- One sheet of the stator stack of a two-phase stepper motor; the stack is 33 mm long and is also the motor's outer wall.
- Rotor inside: 34.88 mm in diameter, 50 teeth, 200 steps a turn, air gap 0.06 mm.
- The end frames centre in the bore with 35 h6 spigots.
- Four M3 clamping screws pass through on a 32 × 50 mm rectangle about the axis.
- M4 nuts and a tool need room at the corners, on a 47.14 mm square.
- Outside limit: 57 mm square.
- Each pole takes two strands of 28 turns, 0.41 mm over enamel, inside a liner taking 0.95 mm from the steel. The winding needle enters from the bore and needs a 1.7 mm lane.
- Field frequency up to 833 Hz; 1.26 N m over the stack.
- Sheets must hold together before the screws go in.
- 13 million a year.

Thirteen million sheets a year call for a progressive die. The material is 0.5 mm M400-50A electrical steel: thin sheets limit eddy currents, and 66 of them make the 33 mm stack: 65 like this one, and an end sheet whose 2 mm holes go right through and take the last pegs, so that the end frame seats flat.

Eight poles stand 45 degrees apart, which is 6.25 rotor pitches, so neighbours are a quarter pitch out of step, as two phases need. Each has six teeth at 7 degrees. Their tips total about 5 mm, so the 7 mm pole body does not choke the flux.

The slots reach 25.3 mm from the axis and leave a 2.9 mm yoke at the flats of the 56.4 mm square. The slot mouth is 2.2 mm wide at the bore and passes the needle. Corner recesses start 19 mm from the centre lines and make room for the nuts.

Screw holes are 3.4 mm. Four half-sheared pegs, 2.02 mm in 2 mm pits, hold each sheet to the next. They lie on the same rectangle turned by 90 degrees, clear of the screws. The bore is honed to 35 H6 as a stack.

CAD program (FreeCAD, mm):

```python
"""Stator lamination."""

import math
import FreeCAD as App
import Part
from FreeCAD import Vector

SIDE = 56.4  # NEMA 23 square
RECESS = 19  # from the centre lines to the corner recesses
RECESS_R = 5
EDGE_R = 2
TIE_X, TIE_Y = 32, 50
TIE_HOLE = 3.4
SHEET = 0.5
BORE = 35
POLES = 8
POLE_ANGLE = 360 / POLES
POLE_W = 7  # carries the magnet's flux and the coil's together
POLE_TEETH, POLE_TOOTH_PITCH = 6, 7  # pitch in degrees
SHOE_ANGLE = 18.9  # to each side of a pole
SHOE_BACK = 19.3  # from the axis; the neck behind the two outer teeth is wider than their tips
SLOT_BACK = 25.3  # from the axis
SHOE_R, SLOT_R, SLOT_CORNER_R = 0.5, 1, 1.5
TOOTH_GAP, TOOTH_DEPTH = 1.3, 0.9
LOCK_D, LOCK_H, LOCK_TIGHT = 2, 0.25, 0.02  # half-sheared pegs that interlock the sheets


def polar(radius, angle):
    return radius * math.cos(math.radians(angle)), radius * math.sin(math.radians(angle))


def turned(point, angle):
    """A point (x, y, ...) turned about the axis."""
    c, s = polar(1, angle)
    return (point[0] * c - point[1] * s, point[0] * s + point[1] * c, *point[2:])


def across_slot(half):
    """Corners (x, y, radius) beside the pole on +x, followed by their mirror images beside the next pole."""
    return half + [turned((x, -y, r), POLE_ANGLE) for x, y, r in reversed(half)]


def slot_corner(flat, radius):
    return flat, flat * math.tan(math.radians(POLE_ANGLE / 2)), radius


def outline_corners():
    side = SIDE / 2
    corner = [(side, RECESS, EDGE_R), (RECESS, RECESS, RECESS_R), (RECESS, side, EDGE_R)]
    return [turned(p, a) for a in range(0, 360, 90) for p in corner]


def slot_corners():
    shoe = (SHOE_BACK, SHOE_BACK * math.tan(math.radians(SHOE_ANGLE)), SHOE_R)
    mouth = (*polar(BORE / 2 - 1, SHOE_ANGLE), 0)
    corners = across_slot([mouth, shoe, (SHOE_BACK, POLE_W / 2, SLOT_R), (SLOT_BACK, POLE_W / 2, SLOT_R)])
    return corners[:4] + [slot_corner(SLOT_BACK, SLOT_CORNER_R)] + corners[4:]


def rounded_polygon(corners):
    points = [Vector(x, y, 0) for x, y, radius in corners]
    bends = []  # start, middle and end of the arc at each corner
    for i, point in enumerate(points):
        radius = corners[i][2]
        back = (points[i - 1] - point).normalize()
        ahead = (points[(i + 1) % len(points)] - point).normalize()
        half = back.getAngle(ahead) / 2
        reach = radius / math.tan(half)
        middle = point + (back + ahead).normalize() * (radius / math.sin(half) - radius)
        bends.append((point + back * reach, middle, point + ahead * reach))
    edges = []
    for i, (start, middle, end) in enumerate(bends):
        edges.append(Part.LineSegment(bends[i - 1][2], start).toShape())
        if corners[i][2]:
            edges.append(Part.Arc(start, middle, end).toShape())
    return Part.Face(Part.Wire(edges))


def circle(radius, x=0, y=0):
    return Part.Face(Part.Wire(Part.Circle(Vector(x, y, 0), Vector(0, 0, 1), radius).toShape()))


TIES = [(i * TIE_X / 2, k * TIE_Y / 2) for i in (-1, 1) for k in (-1, 1)]
STATOR_LOCKS = [(y, x) for x, y in TIES]
POLE_ANGLES = [k * POLE_ANGLE for k in range(POLES)]
STATOR_GAPS = [a + (k - POLE_TEETH / 2) * POLE_TOOTH_PITCH for a in POLE_ANGLES for k in range(1, POLE_TEETH)]
STATOR_GAP_ROOT = BORE / 2 + TOOTH_DEPTH - TOOTH_GAP / 2  # centre of a gap's round root


def tooth_gap():
    """The gap on +x, open towards the bore."""
    r = TOOTH_GAP / 2
    a = Vector(STATOR_GAP_ROOT - 2, -r, 0)
    b = Vector(STATOR_GAP_ROOT, -r, 0)
    c = Vector(STATOR_GAP_ROOT, r, 0)
    d = Vector(STATOR_GAP_ROOT - 2, r, 0)
    return Part.Face(Part.Wire([
        Part.LineSegment(a, b).toShape(),
        Part.Arc(b, Vector(STATOR_GAP_ROOT + r, 0, 0), c).toShape(),
        Part.LineSegment(c, d).toShape(),
        Part.LineSegment(d, a).toShape(),
    ]))


def stator_face():
    axis = Vector(0, 0, 1)
    slot = rounded_polygon(slot_corners())
    gap = tooth_gap()
    openings = [circle(BORE / 2)]
    openings += [slot.rotated(Vector(0, 0, 0), axis, a) for a in POLE_ANGLES]  # winding slots
    openings += [gap.rotated(Vector(0, 0, 0), axis, a) for a in STATOR_GAPS]  # gaps between the teeth
    openings += [circle(TIE_HOLE / 2, x, y) for x, y in TIES]
    return rounded_polygon(outline_corners()).cut(openings).Faces[0]


def discs(places, diameter, height=0):
    return [Part.makeCylinder(diameter / 2, LOCK_H, Vector(x, y, height)) for x, y in places]


sheet = stator_face().extrude(Vector(0, 0, SHEET))
sheet = sheet.cut(discs(STATOR_LOCKS, LOCK_D))  # pits
sheet = sheet.fuse(discs(STATOR_LOCKS, LOCK_D + LOCK_TIGHT, SHEET))  # pegs

result = sheet.removeSplitter()
Part.show(result)
```
